Two arms, one each side, pull a floating vacuum nozzle behind a robot. All sizes are in mm from the pivot's axis and the arm's middle plane.

- Pivot: a plastic bush, 12 outside, on a fixed 8 screw.
- A fixed 8 pin, 26 behind the pivot and 0.75° above level, must limit the swing to 5.8° down and 7.3° up.
- The nozzle's front wall is 117 behind the pivot, with M4 threads 18 inboard, 8 above and 8 below.
- A relief spring hooks on 68 behind and 11 above the pivot, pulling about 12 N.
- A fixed bracket stands 5.5 outboard.
- Pull if the nozzle snags: 200 N per arm.
- Dusty, dry; 400 a year, left and right together.

One shape should serve both sides, so the arm is symmetrical about its centre line and is simply turned over. The slot for the stop pin is centred on the arm, because the pin's own 0.75° offset already makes the swing unequal. Spring holes sit both above and below.

It is laser-cut from 4 mm S235, 32 mm high, with one bend that forms the foot against the nozzle. The snag load acts on screws 18 mm from the arm's plane, so the bend sees 200 × 18 / 85 = 42 MPa. The same moment runs on through the arm to the pivot, and the stop slot, 14 mm high, leaves only 18 mm of the arm's height there: 200 × 18 / 48 = 75 MPa. S235 yields at 235 MPa, which leaves ample room for shocks.

The slot is 8.3 mm wide, which gives the 8 mm pin free running. The pivot hole is reamed to 12 mm for the bush after cutting. The part is then tumbled and zinc plated.

The part in build123d (millimetres):

```python
"""Head arm. About its pivot; the left arm is the same piece turned over."""

from build123d import *

SIDES = (1, -1)  # right (+x), left
LEFT = (-1, 0, 0)
FORE = (0, -1, 0)
CLEAR = {3: 3.4, 4: 4.5, 5: 5.5, 6: 6.6}
PLATE = 4
ROLLER_Y = 205
PIVOT, FLOAT, STOP_R = (46, 50), (-5.8, 7.3), 26  # the pivot's place on the robot (y, z), the swing down and up in degrees, the stop pin's distance from the pivot
HEAD_HALF = 42
HEAD_FRONT = ROLLER_Y - HEAD_HALF
ARM_H = 32
ARM_SCREW = (18, 8)
SPRING_EYE = (114, 11)


def span(x0, x1, y0, y1, radius=0, mode=Mode.ADD):
    """A rectangle by its limits."""
    with Locations(((x0 + x1) / 2, (y0 + y1) / 2)):
        if radius:
            RectangleRounded(abs(x1 - x0), abs(y1 - y0), radius, mode=mode)
        else:
            Rectangle(abs(x1 - x0), abs(y1 - y0), mode=mode)


def block(x0, x1, y0, y1, z0, z1, mode=Mode.ADD):
    """A box by its limits."""
    with Locations(((x0 + x1) / 2, (y0 + y1) / 2, (z0 + z1) / 2)):
        Box(abs(x1 - x0), abs(y1 - y0), abs(z1 - z0), mode=mode)


def rod(d, z0, z1, at=((0, 0),), mode=Mode.ADD):
    """A cylinder along the z of each place."""
    with Locations(*at), Locations((0, 0, (z0 + z1) / 2)):
        Cylinder(d / 2, abs(z1 - z0), mode=mode)


def bore(d, z0, z1, at=((0, 0),)):
    rod(d, z0, z1, at, Mode.SUBTRACT)


def pierce(plane, holes, reach):
    """Holes {diameter: places} that reach so far to both sides of a plane."""
    for d, spots in holes.items():
        with Locations(plane):
            bore(d, -reach, reach, spots)


def bend(start, end, one, other, t):
    """A square bend, radius t inside, along the outside corner start to end; the legs leave it toward one and other, 2 t on."""
    one, other, run = Vector(one), Vector(other), Vector(end) - Vector(start)
    with BuildSketch(Plane(Vector(start) + (one + other) * 2 * t, x_dir=-one, z_dir=one.cross(other))) as quarter:
        Circle(2 * t)
        Circle(t, mode=Mode.SUBTRACT)
        span(0, 3 * t, 0, 3 * t, mode=Mode.INTERSECT)
    extrude(quarter.sketch, run.length, dir=run.normalized())


t, reach, half = PLATE, HEAD_FRONT - PIVOT[0], ARM_H / 2
swing = FLOAT[1] - FLOAT[0]
with BuildPart() as arm:
    with BuildSketch(Plane.YZ):
        Circle(half)
        span(0, reach - 2 * t, -half, half)
        with BuildLine(mode=Mode.PRIVATE):
            travel = CenterArc((0, 0), STOP_R, -swing / 2 + 0.3, swing - 0.6)
        SlotArc(travel, 8.3, mode=Mode.SUBTRACT)
    extrude(amount=t / 2, both=True)
    bend((t / 2, reach, -half), (t / 2, reach, half), LEFT, FORE, t)
    block(-ARM_SCREW[0] - 8, t / 2 - 2 * t, reach - t, reach, -half, half)
    pierce(Plane.YZ, {12: [(0, 0)], 3.2: [(SPRING_EYE[0] - PIVOT[0], s * SPRING_EYE[1]) for s in SIDES]}, t)
    pierce(Plane.XZ.offset(-reach), {CLEAR[4]: [(-ARM_SCREW[0], s * ARM_SCREW[1]) for s in SIDES]}, t)

result = arm.part
```
